Two light cases, one a side, enclose the greased spur gears of a combat robot. Each bolts to a flat rail; from the gear axis on the rail's face (x back, y up), the gear is 111 mm across and reaches 15.5 mm from the rail, and the pinion, 30 mm across at (67.5, 0), enters from the far side with its motor, on a flange of 41 mm radius with a 38 mm spigot, seated 26 mm from the rail by three M5 at 45 mm radius, below, behind and above. The gear shaft's 30 × 7 bearing starts 39 mm from the rail and carries about 1 kN; four M5 screws come through the rail at (−46, ±46) and (52, ±41), with 5 mm dowels at (−65, 0) and (104.5, 0), while the rail has an open 30 mm hole at (98.4, 25) and a tapped M6 through hole at (−6, 62), and a floor lies 65 mm below the axis.

The gears' centre distance depends on this case, so both bores, the dowel holes and the joint face are milled in one set-up, from 6061. For two cases a casting would never repay its pattern.

- The cavity has a 57.5 mm radius round the gear, 2 mm clear of the teeth, and is 17 mm deep, 1.5 mm more than the gear needs.
- Round the pinion its radius is 22 mm. The open hole in the rail comes to 24.8 mm from the pinion's axis, so a land of 2.8 mm still seals the grease. The joint is narrowest above the gear, where the rail's M6 hole comes to 59.3 mm from the gear's axis and leaves an unbroken land of 1.8 mm.
- The outside is 63 mm in radius at the gear, 2 mm above the floor, and 43 mm at the pinion, to seat the motor's flange.
- A boss 38 mm across and 22 mm long carries the small bearing out to its place.
- The spigot's 38 mm bore lets the pinion through, so the motor comes off without opening the case.

The model, in build123d:

```python
"""Gear housing. x and y start at the gear axis; z = 0 is the face that seats the motor's flange, and the rail's face is z = 26."""

import math
from build123d import *

def polar(r, angle, about=(0, 0)):
    return (about[0] + r * math.cos(math.radians(angle)), about[1] + r * math.sin(math.radians(angle)))


MODULE = 1.5
PINION_TEETH = 18
GEAR_TEETH = 72
GEAR_CENTRES = MODULE * (PINION_TEETH + GEAR_TEETH) / 2
HOUSING_T, HOUSING_FLOOR, HOUSING_R, HOUSING_TAIL_R = 26, 9, 63, 43
CAVITY_R, CAVITY_TAIL_R, CAVITY_BLEND, HOUSING_EAR, HOUSING_EAR_AT = 57.5, 22, 6, 8, 65  # the joint face runs unbroken past the rail's open 30 mm hole
HOUSING_BOSS_D, HOUSING_BOSS_L, HOUSING_RELIEF = 38, 22, 32  # sets the gear shaft's bearing here 47.5 from its other one, in the rail
MOUNT_SPIGOT = 38
MOUNT_EAR_AT = 45
MOUNT_EARS = [polar(MOUNT_EAR_AT, a) for a in (-90, 0, 90)]
HOUSING_EARS = [polar(HOUSING_EAR_AT, a) for a in (135, 180, 225)]
HOUSING_SCREWS = [HOUSING_EARS[0], HOUSING_EARS[2], (52, 41), (52, -41)]
HOUSING_DOWELS = [HOUSING_EARS[1], (GEAR_CENTRES + 37, 0)]
BEARING_6903 = dict(bore=17, ring=21.2, d=30, w=7)
BEARING_LIP, END_PLAY = 2.5, 0.3
SPIGOT_BORE = MOUNT_SPIGOT + 0.05
PITCH = {3: 0.5, 4: 0.7, 5: 0.8, 6: 1, 8: 1.25, 10: 1.5, 12: 1.75, 14: 2}
TAP_DRILL = {3: 2.5, 4: 3.3, 5: 4.2, 6: 5, 8: 6.8, 10: 8.5, 12: 10.2, 14: 12}
LEAD_IN = 0.5
PRESS = 0.02
BASE = (Align.CENTER, Align.CENTER, Align.MIN)
UP, DOWN = (0, 0, 1), (0, 0, -1)


def plain(at, along, d, depth):
    return dict(at=at, along=along, d=d, depth=depth)


def tapped(at, along, size, thread):
    return dict(plain(at, along, TAP_DRILL[size], thread + 3 * PITCH[size]), tap=size, tap_depth=thread)


def reamed(at, along, d, depth):
    return dict(plain(at, along, round(d - 0.2, 1), depth), ream=round(d, 2))


def drill(holes):
    """Cuts a table of holes from the part being built."""
    for hole in holes:
        with Locations(Plane(origin=hole["at"], z_dir=hole["along"])):
            Cylinder(hole.get("ream", hole["d"]) / 2, hole["depth"], align=BASE, mode=Mode.SUBTRACT)
            if "tap" in hole:
                Cylinder(hole["tap"] / 2, hole["tap_depth"], align=BASE, mode=Mode.SUBTRACT)
            if "countersink" in hole:
                Cone(hole["countersink"] / 2, hole["d"] / 2, (hole["countersink"] - hole["d"]) / 2, align=BASE, mode=Mode.SUBTRACT)


def seat(at, along, d, depth):
    """A bored seat with its lead-in."""
    with Locations(Plane(origin=at, z_dir=along)):
        Cylinder(d / 2, depth, align=BASE, mode=Mode.SUBTRACT)
        Cone(d / 2 + LEAD_IN, d / 2, LEAD_IN, align=BASE, mode=Mode.SUBTRACT)


def cut(sketch, z0, z1):
    extrude(Pos(0, 0, z0) * sketch, amount=z1 - z0, dir=UP, mode=Mode.SUBTRACT)


def ear_roots(sketch, ears, radius):
    """The corners where round ears meet a body."""
    corners = [v for v in sketch.vertices() if any(abs(math.dist((v.X, v.Y), ear) - radius) < 0.01 for ear in ears)]
    return [v for v in corners if not all(e.geom_type == GeomType.CIRCLE and abs(e.radius - radius) < 0.01 for e in sketch.edges() if e.distance_to(v) < 0.01)]


def housing_outline():
    lean = math.degrees(math.acos((HOUSING_R - HOUSING_TAIL_R) / GEAR_CENTRES))
    tail = (GEAR_CENTRES, 0)
    with BuildSketch(mode=Mode.PRIVATE) as sketch:
        with BuildLine():
            ThreePointArc(polar(HOUSING_R, lean), (-HOUSING_R, 0), polar(HOUSING_R, -lean))
            Line(polar(HOUSING_R, -lean), polar(HOUSING_TAIL_R, -lean, tail))
            ThreePointArc(polar(HOUSING_TAIL_R, -lean, tail), polar(HOUSING_TAIL_R, 0, tail), polar(HOUSING_TAIL_R, lean, tail))
            Line(polar(HOUSING_TAIL_R, lean, tail), polar(HOUSING_R, lean))
        make_face()
        ears = HOUSING_EARS + [(GEAR_CENTRES + x, y) for x, y in MOUNT_EARS]
        with Locations(*ears):
            Circle(HOUSING_EAR)
        fillet(ear_roots(sketch, ears, HOUSING_EAR), CAVITY_BLEND)
    return sketch.sketch


def housing_cavity():
    with BuildSketch(mode=Mode.PRIVATE) as sketch:
        Circle(CAVITY_R)
        with Locations((GEAR_CENTRES, 0)):
            Circle(CAVITY_TAIL_R)
        fillet([v for v in sketch.vertices() if abs(v.Y) > 1], CAVITY_BLEND)
    return sketch.sketch


HOUSING_HOLES = ([tapped((*p, HOUSING_T), DOWN, 5, 16) for p in HOUSING_SCREWS] + [reamed((*p, HOUSING_T), DOWN, 5 - PRESS, 12) for p in HOUSING_DOWELS]
                 + [tapped((GEAR_CENTRES + x, y, 0), UP, 5, 12) for x, y in MOUNT_EARS])
BOSS_SEAT = HOUSING_FLOOR - HOUSING_BOSS_L  # where the 6903 begins

with BuildPart() as housing:
    extrude(housing_outline(), amount=HOUSING_T, dir=UP)
    Cylinder(HOUSING_BOSS_D / 2, HOUSING_BOSS_L, align=(Align.CENTER, Align.CENTER, Align.MAX))
    cut(housing_cavity(), HOUSING_FLOOR, HOUSING_T)
    drill([plain((0, 0, HOUSING_FLOOR), DOWN, HOUSING_RELIEF, HOUSING_BOSS_L)])
    seat((0, 0, BOSS_SEAT), DOWN, BEARING_6903["d"], BEARING_6903["w"] + END_PLAY)
    seat((GEAR_CENTRES, 0, 0), UP, SPIGOT_BORE, HOUSING_FLOOR)
    drill([plain((0, 0, 0), DOWN, BEARING_6903["d"] - 2 * BEARING_LIP, HOUSING_BOSS_L)] + HOUSING_HOLES)

result = housing.part
```
